Please design the plate that closes the far end of a slide's bed and steadies the free end of its ball screw. Datum: the bed's end face is x = 0, y = 0 is on the screw, z = 0 is the bed's underside.

The screw's axis is at z 45.5. Its journal reaches x = 9 and carries a 10 x 22 x 6 bearing from x = 0 to 6, with a circlip behind it. The screw grows by about 0.06 mm when warm and must be free to. The bearing's place may be 0.15 mm off, so the plate must follow it at assembly and still stand upright.

The bed is 80 wide, with M5 threads at y ±10 and ±30, z 10, for 16 mm screws, and 3 mm dowels standing out 4 mm at y ±20, z 16. If overrun, the carriage pushes the plate outward with 1,244 N at z 45.5. Loads on the table pass over at z 61. The bed alone touches the floor. Indoors; 1,000 a year.

This plate must hold the screw sideways but not lengthwise. So the bearing sits in a plain through bore of 22.02 mm, in which its outer ring slides. A thickness of 10 mm also covers the journal's end.

To follow the screw, the plate has room to move: 3.4 mm holes over the 3 mm dowels give 0.2 mm each way, and the 5.5 mm screw holes give 0.25 mm. The dowels, 40 mm apart, still keep it nearly upright until the screws are tight.

An overrun levers the plate about its lower edge. That is 1,244 N x 44.7 mm = 56 N m, held by four screws 9.2 mm above the edge, or about 1.5 kN each, which M5 screws carry. Their heads are sunk 5.5 mm.

The top is at 59 mm, 2 mm under passing loads, and the bottom stops 0.3 mm above the floor. It is milled from 6061-T6 plate and black anodised, since a casting tool wouldn't pay at this volume.

CAD program (CadQuery, mm):

```python
"""End plate. The face toward the base lies on x = 0; its bearing centres it on the screw, and two dowels keep it upright."""

import math
import cadquery as cq

WIDTH = 80
AXIS_Z = 45.5
CORNER_R = 1
EDGE_BREAK = 0.5
LEAD_IN = 0.3
DRILL_ANGLE = 140
CLEARANCE = {3: 3.4, 4: 4.5, 5: 5.5}
BASE_H = 20
CELL = 20
CELL_YS = [k * CELL for k in (-1.5, -0.5, 0.5, 1.5)]
END_SCREW = 5
END_SINK_D, END_SINK = 10, 5.5
DOWEL_D = 3
DOWEL_PLAY = 0.4  # in the end plate, which is set to the screw before it is screwed tight
DOWEL_OUT = 4  # how far a dowel stands out of the base
DOWEL_SPARE = 1.5  # hole beyond the dowel's end
DOWEL_Z = 16  # in the base's ends
FOOT_RELIEF = 0.3  # the plate ends above the base's underside, so that only the base is bolted down
PLATE_T = 10
PLATE_TOP = 59
BEARING_D = 22
FLOATING_SEAT = BEARING_D + 0.02  # G7, the outer ring slides
SIDES = (-1, 1)
END_HOLES = [(y, BASE_H / 2) for y in CELL_YS]
END_DOWELS = [(side * CELL, DOWEL_Z) for side in SIDES]


def point_length(d):
    return d / 2 / math.tan(math.radians(DRILL_ANGLE / 2))


def lead_in(plate, faces, d):
    return (
        plate.faces(faces)
        .edges("%CIRCLE")
        .filter(lambda e: abs(e.radius() - d / 2) < 1e-3)
        .chamfer(LEAD_IN)
    )


def drilled(d, depth):
    """A blind hole that ends in the drill's point."""
    r = d / 2
    return (
        cq.Workplane("XY")
        .polyline([
            (0, 0),
            (0, r + LEAD_IN),
            (LEAD_IN, r),
            (depth, r),
            (depth + point_length(d), 0),
        ])
        .close()
        .revolve(360, (0, 0, 0), (1, 0, 0))
    )


def plate_blank(bottom, top, thickness):
    """A plate across the stage, from x = 0 to its thickness."""
    return (
        cq.Workplane("YZ")
        .center(0, (bottom + top) / 2)
        .rect(WIDTH, top - bottom)
        .extrude(thickness)
        .edges("|X")
        .fillet(CORNER_R)
        .faces("<X or >X")
        .edges()
        .chamfer(EDGE_BREAK)
    )


def end_fixing(plate, outside):
    """Four counterbored screw holes from outside."""
    plate = (
        plate.copyWorkplane(outside)
        .pushPoints(END_HOLES)
        .cboreHole(CLEARANCE[END_SCREW], END_SINK_D, END_SINK)
    )
    return lead_in(plate, ">X", END_SINK_D)


outside = cq.Workplane("YZ", origin=(PLATE_T, 0, 0))
plate = (
    plate_blank(FOOT_RELIEF, PLATE_TOP, PLATE_T)
    .copyWorkplane(outside)
    .pushPoints([(0, AXIS_Z)])
    .hole(FLOATING_SEAT)
)
plate = lead_in(plate, "<X or >X", FLOATING_SEAT)
plate = end_fixing(plate, outside)
dowel_hole = drilled(DOWEL_D + DOWEL_PLAY, DOWEL_OUT + DOWEL_SPARE)
for y, z in END_DOWELS:
    plate = plate.cut(dowel_hole.translate((0, y, z)))

result = plate
```
